A hydraulic ram presses a vehicle's drive unit to the floor by pushing up against the frame, and this part takes the push. Take the ram's axis as X 0, Y 0 and the underside of the frame's top flange as Z 0. That flange begins at X 90, and a vertical web stands at X 122; both are weldable steel. The plunger is 30 mm in diameter, isn't fastened to the part, and pushes with up to 9.9 kN, over and over. Its face should meet the part between Z -20 and Z -30, to stay within its stroke while the suspension moves 20 mm each way. We need 120 a year.

The push acts 90 mm short of the flange's edge, so the part is a short cantilever that bears up against the flange. A piece of 100 x 25 flat bar does it: 9,900 x 90 / (100 x 25² / 6) = 86 MPa, which S355 stands with room for repeated loading.

The 25 mm thickness puts the plunger's face at mid-stroke. The bar is sawn 152 mm long, from the web to 30 mm past the ram's axis, which leaves 15 mm of flat face beyond the plunger's edge on the open end. It is welded to web and flange. The plunger only bears on it, so there are no holes, and square saw cuts are all the shaping it needs.

The part in CadQuery (millimetres):

```python
"""Thrust pad. Z 0 is its own underside here, 25 below the underside of the flange."""

import cadquery as cq

PAD_T = 25
INNER_X = 497
RAM_X = 375
RAM_D = 30
THRUST_PAD_W = 100

result = (
    cq.Workplane("XY", origin=(-RAM_D, 0, 0))
    .box(INNER_X - RAM_X + RAM_D, THRUST_PAD_W, PAD_T, centered=(False, True, False))
)
```
